Two of these levers face each other in a sprue gripper, 2,000 a year, and hold plastic sprues 3 to 9 mm thick at up to 80 °C. Each turns on a 3 mm dowel, 8 mm from the centre plane, in a slot 8.2 mm wide, and swings from 24 degrees outward to 2.5 inward. All positions count from the dowel. A flat-crowned 13.8 mm piston, its axis 15 mm below, pushes outward with up to 123 N; its crown moves from 0.3 mm inside the dowel to 7.6 mm outside. A 6 mm coil spring between the jaws, 5.5 to 6.9 mm above, pushes outward with 27 to 45 N and stays level as the jaw turns. The slot's floor lies 6.5 mm below and ends 4 mm outside; it stops the jaw both ways. The grip, up to 72 N, acts about 26 mm above, and the tips must open to at least 28 mm. Low mass matters.

A light lever with hard-wearing teeth suits 7075-T6, milled from flat bar 8 mm thick and hard anodised. The tail carries the highest stress: 123 N at 9 mm on a 3.0 mm section gives about 95 MPa, against a yield near 500 MPa.

A pad of 4 mm radius meets the piston crown along a line up to 12 degrees of swing. Above it the tail leans back 3 degrees to clear the crown's rim. The heel and the tail's root are cut to land on the floor and on its end.

The spring pocket is two 6.4 mm bores, 24 degrees apart, whose floors meet in a ridge on which the spring rocks. It leaves 0.8 mm to each flank and to the pivot hole.

Two crossing sets of 45 degree grooves, 1.6 mm apart and 0.5 mm deep, form diamond teeth that hold in every direction. Three through holes of 3, 4 and 5 mm save about 0.9 g.

The model, in build123d:

```python
"""Jaw."""

from math import asin, atan2, cos, degrees, hypot, radians, sin, tan
from build123d import *

OPENING = 31.8  # between the last teeth of the two jaws, wide open
SINK_ANGLE = 90
EDGE_BREAK = 0.3
FLOOR_Z, WEB_W = 24.5, 24  # web over the cylinder, which stops the jaws both ways
PIVOT_X, PIVOT_Z = 8, 31
JAW_T, JAW_CHAMFER = 8, 0.6
GRIP_X, BACK_X = -7.4, 10.4
TIP_Z, TIP_W, TIP_R = 36.7, 3, 1
KNEE_Z, KNEE_R = -5.3, 5
TAIL_Z, TAIL_R = -17.8, 1.7
PAD_R, PAD_ANGLE = 4, 12  # the tail's curved pad bears on the piston's flat crown over the angles that grip
TAIL_LEAN = 3  # above the pad the tail leans away from the crown's rim
ROOT_R = 2.2  # between tail and hub
HEEL_X, HEEL_TOP_Z = -5.2, -1.8  # cut back so that the heels clear each other
STOP_ANGLE = -2.5  # the tips meet first; the heel stops a jaw that follows an off-centre sprue
JAW_BORE = 3.05  # runs on the dowel
JAW_HOLES = [(-4.6, 29.3, 3), (-3.7, 23.7, 4), (-2.7, 16.7, 5)]  # x, z, diameter
HOLE_CHAMFER = 0.5
GROOVE_PITCH, GROOVE_DEPTH, GROOVE_FLOOR, GROOVE_ANGLE = 1.6, 0.5, 0.4, 45
GROOVES, FIRST_GROOVE_Z = 12, 15.7
RIDGE_X, RIDGE_Z, POCKET_D = 1.7, 6.8, 6.4  # from the jaw's pin, and the pocket's width
HEEL_Z = FLOOR_Z - PIVOT_Z
TAIL_END = Vector(BACK_X - TAIL_R, TAIL_Z + TAIL_R)  # centre of the round end
PAD_X = TAIL_END.X + (PAD_R - TAIL_R) * cos(radians(PAD_ANGLE))
PAD_Z = TAIL_END.Y + (PAD_R - TAIL_R) * sin(radians(PAD_ANGLE))
GROOVE_STEP = GROOVE_PITCH / sin(radians(GROOVE_ANGLE))
LAST_TOOTH_Z = TIP_Z - JAW_CHAMFER
SHUT_ANGLE, OPEN_ANGLE = (degrees(atan2(-GRIP_X, LAST_TOOTH_Z) + asin((gap / 2 - PIVOT_X) / hypot(GRIP_X, LAST_TOOTH_Z)))
                          for gap in (0, OPENING))
FAN_ANGLE, POCKET_DEPTH = round(OPEN_ANGLE), RIDGE_X - GRIP_X
POCKET_MOUTH = POCKET_DEPTH * tan(radians(FAN_ANGLE)) + POCKET_D / 2 * (1 / cos(radians(FAN_ANGLE)) - 1)  # between centres
UPWARD = (Align.CENTER, Align.CENTER, Align.MIN)


def swung(x, z, angle):
    """Where a point of the jaw lies, from the pin, once the jaw has opened by that angle."""
    a = radians(angle)
    return x * cos(a) + z * sin(a), z * cos(a) - x * sin(a)


def jaw_outline():
    """The jaw seen from the front. Past shut, its heel lies on the web; wide open, the tail's root meets the web's end."""
    a, swing = radians(OPEN_ANGLE + TAIL_LEAN), radians(OPEN_ANGLE - STOP_ANGLE)
    pad_x, pad_z = swung(PAD_X, PAD_Z, -TAIL_LEAN)
    tail_x, stop_x, under_z = pad_x - PAD_R, WEB_W / 2 - PIVOT_X, HEEL_Z + ROOT_R
    root = swung(stop_x, under_z, -OPEN_ANGLE)
    stop_end = swung(tail_x, (stop_x - tail_x * cos(a)) / sin(a), TAIL_LEAN)
    heel = swung(HEEL_X, HEEL_Z, -STOP_ANGLE)
    heel_end = swung((HEEL_Z * cos(swing) - under_z) / sin(swing), HEEL_Z, -STOP_ANGLE)
    knee, tip = (BACK_X, KNEE_Z), (GRIP_X + TIP_W, TIP_Z)
    tail_in, tail_out = swung(tail_x, pad_z, TAIL_LEAN), (BACK_X, TAIL_END.Y)
    pad_end = TAIL_END + (TAIL_END - Vector(PAD_X, PAD_Z)).normalized() * TAIL_R
    with BuildSketch() as outline:
        with BuildLine():
            Polyline(tail_out, knee, tip, (GRIP_X + JAW_CHAMFER, TIP_Z), (GRIP_X, LAST_TOOTH_Z), (GRIP_X, HEEL_TOP_Z),
                     heel, heel_end, root, stop_end, tail_in)
            RadiusArc(tail_in, pad_end, -PAD_R)
            RadiusArc(pad_end, tail_out, -TAIL_R)
        make_face()
        for corner, radius in ((knee, KNEE_R), (tip, TIP_R), (root, ROOT_R), (stop_end, ROOT_R)):
            fillet(outline.vertices().sort_by_distance((*corner, 0))[0], radius)
    return outline.sketch


def spring_seat(angle):
    """The plane through the jaw's ridge that faces the other jaw once both have opened by that angle."""
    way_x, way_z = swung(-1, 0, -angle)
    return Plane((RIDGE_X, 0, RIDGE_Z), x_dir=(0, 1, 0), z_dir=(way_x, 0, way_z))


outline = jaw_outline()
with BuildPart() as groove:
    with BuildSketch(Plane.XY):
        floor, mouth = GROOVE_FLOOR / 2, GROOVE_FLOOR / 2 + GROOVE_DEPTH
        Polygon((0, -mouth), (GROOVE_DEPTH, -floor), (GROOVE_DEPTH, floor), (0, mouth), align=None)
    extrude(amount=JAW_T, both=True)
with BuildPart() as jaw:
    extrude(Plane.XZ * outline, amount=JAW_T / 2, both=True)
    flanks = jaw.faces().filter_by(Axis.Y)
    chamfer(flanks.edges(), JAW_CHAMFER)

    # Three lightening holes and the pivot, chamfered on both flanks
    holes = [(x, z, d, HOLE_CHAMFER) for x, z, d in JAW_HOLES] + [(0, 0, JAW_BORE, EDGE_BREAK)]
    for x, z, d, edge in holes:
        with Locations(*[Plane((x, side * JAW_T / 2, z), z_dir=(0, side, 0)) for side in (-1, 1)]):
            CounterSinkHole(d / 2, d / 2 + edge, JAW_T / 2, SINK_ANGLE)

    # Spring pocket, fanned out over the jaw's swing; the floors of its two bores meet in the ridge
    seats, reach = [spring_seat(angle) for angle in (0, FAN_ANGLE)], 2 * POCKET_DEPTH
    for seat in seats:
        with Locations(seat):
            Cylinder(POCKET_D / 2, reach, align=UPWARD, mode=Mode.SUBTRACT)
    with BuildSketch(Plane.XZ):
        with Locations((RIDGE_X, RIDGE_Z)):
            Polygon((0, 0), (-reach, 0), swung(-reach, 0, -FAN_ANGLE), align=None)
    extrude(amount=POCKET_D / 2, both=True, mode=Mode.SUBTRACT)
    with BuildSketch(Plane.YZ.offset(GRIP_X)):
        with Locations((0, RIDGE_Z - POCKET_MOUTH / 2)):
            SlotCenterToCenter(POCKET_MOUTH, POCKET_D + 2 * EDGE_BREAK, rotation=90)
    extrude(amount=3 * EDGE_BREAK, taper=SINK_ANGLE / 2, mode=Mode.SUBTRACT)

    # Diamond teeth: two sets of grooves that cross on the middle of the face
    for slant in (-GROOVE_ANGLE, GROOVE_ANGLE):
        with Locations(*[(GRIP_X, 0, FIRST_GROOVE_Z + k * GROOVE_STEP) for k in range(GROOVES)]):
            add(groove.part, rotation=(slant, 0, 0), mode=Mode.SUBTRACT)

result = jaw.part
```
